Over a service door in a machine fence, the tops of two posts must be tied together so that the door keeps meeting its lock. An M8 bolt crosses the rail at each post, level and square to it, 1,022 mm apart; each bolt sits in a fork of bent sheet that is made to the rail's width, with its floor 27 mm below the bolt and the 8 mm high head of the fork's own M8 screw on that floor, and the door's top edge is 39 mm below the bolts. The door weighs about 14 kg and is 890 mm wide, and 150 rails go out each year.

The force is small. The door tips its post with 14 × 9.81 × 0.50 = 69 N m, which is about 35 N at the height of the rail. What counts is a fixed distance between the bolts and a rail that stays straight.

A square steel tube, 35 × 35 × 2 mm, does that. It is sawn to 1,057 mm, drilled and powder coated. It reaches 17.5 mm past each bolt, clears the fork's floor by 9.5 mm and the screw's head by 1.5 mm, and passes about 22 mm above the door.

The two 9 mm holes go through both walls, 1,022 mm apart, and leave 1 mm of room for M8 bolts, since posts on a concrete floor never stand quite true. The ends stay open, so a spacer sleeve can be slid in round each bolt. Without one, tightening the bolt would squeeze the 2 mm walls together.

The part in build123d (millimetres):

```python
"""Left top rail, drawn on end: z runs along it from the hinge post's bolt, and x along the bolts."""

import math
from typing import NamedTuple
from build123d import *

LEAD_IN = 0.5
PITCH = {3: 0.5, 4: 0.7, 5: 0.8, 6: 1, 8: 1.25, 10: 1.5, 12: 1.75, 16: 2}
CLEAR = {3: 3.4, 4: 4.5, 5: 5.5, 6: 6.6, 8: 9, 10: 11, 12: 13.5, 16: 18}
REAR_Y = 70
OUTER_X = 1800
LEFT_WING, RIGHT_WING = (-1435, 1025), (1915, 1465)
FRAME_WALL = 2
TOP_RAIL = 35
X, Y, Z, ORIGIN = Vector(1, 0, 0), Vector(0, 1, 0), Vector(0, 0, 1), Vector(0, 0, 0)
ADD = Mode.ADD
SUBTRACT = Mode.SUBTRACT


def facing(at, way, across=None):
    """The plane through a point whose normal is `way`."""
    return Plane(Vector(at), x_dir=across or (Y if abs(Vector(way).X) > 0.9 else X), z_dir=way)


def seat(at, way, across=None):
    """The place of a piece whose z points along `way`."""
    return facing(at, way, across).location


def moved(points, by):
    return [Vector(p) + by for p in points]


def outline(points, plane=Plane.XY):
    """A face through corners (u, v) or (u, v, radius)."""
    face = Face(Wire.make_polygon([(p[0], p[1], 0) for p in points]))
    for u, v, radius in (p for p in points if len(p) == 3 and p[2]):
        face = face.fillet_2d(radius, [min(face.vertices(), key=lambda c: math.hypot(c.X - u, c.Y - v))])
    return plane * (face if face.normal_at().Z > 0 else -face)


def oblong(u0, u1, v0, v1, radius=0):
    return [(u0, v0, radius), (u1, v0, radius), (u1, v1, radius), (u0, v1, radius)]


def prism(points, plane, low, high, mode=ADD):
    """Extrudes an outline between two heights over a plane."""
    extrude(outline(points, plane.offset(low)), high - low, dir=plane.z_dir, mode=mode)


class Cut(NamedTuple):
    """Round features that a tool makes from the side `way`: from `over` above each point to `depth` below it."""
    name: str
    kind: str  # plane (a square), face, pocket, seat, drill, flat (drilled with a flat floor), bore (finished with the boring head), ream or tap
    d: float
    depth: float
    way: Vector
    points: list
    over: float = 0
    core: float = 0  # diameter that is already open
    through: bool = False
    boss: float = 0  # diameter that is left standing
    fine: float = 0  # the pitch of a fine thread
    countersink: float = 0  # its diameter, at 90 degrees
    point: float = 0  # length of the drill's cone

    @property
    def pitch(self):
        return self.fine or PITCH[self.d]


def drilled(name, d, depth, way, points, through=True, kind="drill"):
    return Cut(name, kind, d, depth, way, moved(points, ORIGIN), through=through)


def machine(cuts):
    """Takes the cuts out of the part being built; seats get a lead-in, and blind threads a deeper core hole."""
    for cut in cuts:
        r = cut.d / 2
        bevelled = cut.countersink / 2 - r if cut.countersink else LEAD_IN * (cut.kind == "seat")
        mouth = [(r, -bevelled), (r + bevelled, 0)] if bevelled else [(r, cut.over)]
        floor = [(cut.boss / 2, -cut.depth - cut.point), (r, -cut.depth)]
        if cut.kind == "tap" and not cut.through:
            core, end = r - cut.pitch / 2, -cut.depth - 2 * cut.pitch
            floor = [(0, end), (core, end), (core, -cut.depth), (r, -cut.depth)]
        if cut.kind == "plane":
            tool = Solid.extrude(outline(oblong(-r, r, -r, r)), Z * cut.over)
        else:
            tool = Solid.revolve(outline([*floor, *mouth, (cut.boss / 2, cut.over)], Plane.XZ), 360, Axis.Z)
        add([seat(p, cut.way) * tool for p in cut.points], mode=SUBTRACT)


def around(at, w, h, radius=0):
    return oblong(at[0] - w / 2, at[0] + w / 2, at[1] - h / 2, at[1] + h / 2, radius)


def tube(w, h, wall, low, high):
    prism(around((0, 0), w, h, 1.5 * wall), Plane.XY, low, high)
    prism(around((0, 0), w - 2 * wall, h - 2 * wall, 0.5 * wall), Plane.XY, low, high, SUBTRACT)


WINGS = {"left": (Vector(LEFT_WING), Vector(-OUTER_X, REAR_Y)), "right": (Vector(OUTER_X, REAR_Y), Vector(RIGHT_WING))}  # hinge post, closing post
SPANS = {side: (end - start).length for side, (start, end) in WINGS.items()}


def top_rail_cuts(side):
    return [drilled("rail bolts", CLEAR[8], TOP_RAIL, X, [(TOP_RAIL / 2, 0, z) for z in (0, SPANS[side])])]


side = "left"

with BuildPart() as rail:
    tube(TOP_RAIL, TOP_RAIL, FRAME_WALL, -TOP_RAIL / 2, SPANS[side] + TOP_RAIL / 2)
    machine(top_rail_cuts(side))

result = rail.part
```
